An outlet on a busway has a flat plastic deck and a hinged lid, and the joint between them must keep out dust and splashes (IP54). The deck has a groove for the seal: 84.8 x 216.8 outside, 4.8 wide, 0.9 deep. When the lid's screw is tight, a metal stop holds the lid's flat inner face 1.9 above the groove's floor.

Only one screw, at one end, pulls the lid down, with a hinge at the other. The seal should therefore push back gently, and its squeeze should stay between 25 and 40%. It stays on the deck when the lid is opened or taken off, and it must be replaceable on site. We need 3,000 a year.

With one screw and a hinge to close a joint more than 200 mm long, solid rubber would bow the lid. Closed-cell EPDM foam seals at a much lower force.

The gasket is a frame 84 x 216 outside with a band 4 wide, which leaves 0.4 to each side of the groove for laying it in. At 3 thick it is squeezed to 1.9, or 37%. That is near the upper limit on purpose: where the lid bows up between screw and hinge, the foam can lose 0.3 and still be squeezed by 27%.

It is die-cut in one piece, so no joint can leak, with corners of radius 2. Adhesive on its underside keeps it in the groove when the lid comes off, and it can be peeled out and renewed.

CAD program (OpenSCAD, mm):

```openscad
// Lid gasket. In the deck's groove round the slots and screw wells, at its free thickness

$fn = 96;

GASKET_R = 2;
LID_GASKET_W = 84;
LID_GASKET_L = 216;
LID_GASKET_BAND = 4;
LID_GASKET_T = 3;

module rounded_rectangle(w, l, r) {
    offset(r = r)
        square([w - 2 * r, l - 2 * r], center = true);
}

// The lid gasket from above.
module gasket_band() {
    inset = 2 * LID_GASKET_BAND;
    difference() {
        rounded_rectangle(LID_GASKET_W, LID_GASKET_L, GASKET_R);
        rounded_rectangle(LID_GASKET_W - inset, LID_GASKET_L - inset, GASKET_R);
    }
}

linear_extrude(height = LID_GASKET_T)
    gasket_band();
```
